- This piece is what a 147 kg drone lands and slides on, on grass or dirt.
- It lies under a flat belly, with two aluminium rails inside, 216 mm apart, that take M5 screws from below.
- Screw pairs, measured aft from the second pair: -285, 0, 285 and 570 mm.
- A camera turret 178 mm across passes through it on the centreline, 302 mm aft of the second pair.
- Sliding drag: about 600 N.
- Screw heads must stay clear of the ground.
- Temperature: -20 to 70 °C, assembled at 20 °C.
- Belly width: 380 mm.
- A blade aerial is bonded to the belly 140 mm left of the centreline, from 160 to 265 mm aft of the second pair. It reaches 1 mm below the skid's upper face.
- Needed: 12 a year.

Polypropylene slides well and can be replaced by undoing eight screws. The plain homopolymer turns brittle near 0 °C, so I take impact copolymer, which stays tough at -20 °C, as 6 mm sheet, 276 x 950 mm, with 40 mm corners. The outline is laser-cut; holes and countersinks are routed.

Heat decides the fixing. Polypropylene grows about 127 millionths per kelvin more than aluminium. From the second pair to the last that is 570 x 0.000127 x 50 = 3.6 mm at 70 °C. So only the second pair sits in round holes. The other six screws lie in countersunk slots with 4 mm of travel each way. Across the width, 0.7 mm of growth on each side exceeds the holes' play, and the soft plate takes the rest as strain.

The locating pair carries the drag, 300 N a screw. If only the 2.85 mm of straight hole bore, that would be 21 MPa: less than the copolymer's yield of about 25 MPa at 20 °C, but more than the 11 MPa or so that is left at 70 °C. The head's cone bears too, on 24 mm² beside the hole's 14, so it is 300 / 38 = 8 MPa, which holds when hot. The heads sit 0.3 mm below the surface. The turret's opening is 190 mm, leaving 6 mm all round.

The aerial sets the width. At 280 mm the left edge would touch it, and at 70 °C grow up to 140 x 0.000127 x 50 = 0.9 mm into it. At 276 mm the gap is 2 mm, of which 1.1 mm is left when hot. A square front edge, or a square aft rim of the turret's opening, would be a 6 mm step that digs into the ground. So the outline and the opening have a 4 mm bevel at 45 degrees all round on the underside, routed with the countersinks.

The model, in CadQuery:

```python
"""Skid. x points left from the centreline, y aft and z up; the second pair of screws lies at y = 670, and the sliding face at z = 0."""

import cadquery as cq

SIDES = {1: "Left", -1: "Right"}
SKID_T, SKID_W, SKID_Y, SKID_SINK = 6, 276, (350, 1300), 11.8  # the width clears the blade aerial, also when hot
SKID_BEVEL = 4  # on the underside, so that no edge digs into the ground
RAIL_X = 108
SKID_SCREWS_Y = (385, 670, 955, 1240)
SKID_FIXED_Y, SKID_HOLE, SKID_SLIDE = SKID_SCREWS_Y[1], 5.5, 4
SKID_SLOTS = [(x, y) for x in (-RAIL_X, RAIL_X) for y in SKID_SCREWS_Y if y != SKID_FIXED_Y]
TURRET_Y = 972
TURRET_HOLE = 190


def make_skid():
    skid = (
        cq.Workplane("XY")
        .moveTo(0, sum(SKID_Y) / 2)
        .rect(SKID_W, SKID_Y[1] - SKID_Y[0])
        .extrude(SKID_T)
        .edges("|Z")
        .fillet(40)
        .moveTo(0, TURRET_Y)
        .circle(TURRET_HOLE / 2)
        .cutBlind(SKID_T)
    )
    skid = skid.faces("<Z").edges().chamfer(SKID_BEVEL)  # the outline and the turret's opening
    skid = (
        skid.pushPoints(SKID_SLOTS)
        .slot2D(2 * SKID_SLIDE + SKID_HOLE, SKID_HOLE, 90)
        .cutBlind(SKID_T)
        .faces("<Z")
        .edges()
        .filter(lambda e: e.Length() < 2 * SKID_HOLE)
        .chamfer((SKID_SINK - SKID_HOLE) / 2)
    )
    return (
        skid.copyWorkplane(cq.Workplane("YX"))
        .pushPoints([(SKID_FIXED_Y, s * RAIL_X) for s in SIDES])
        .cskHole(SKID_HOLE, SKID_SINK, 90)
    )


result = make_skid()
```
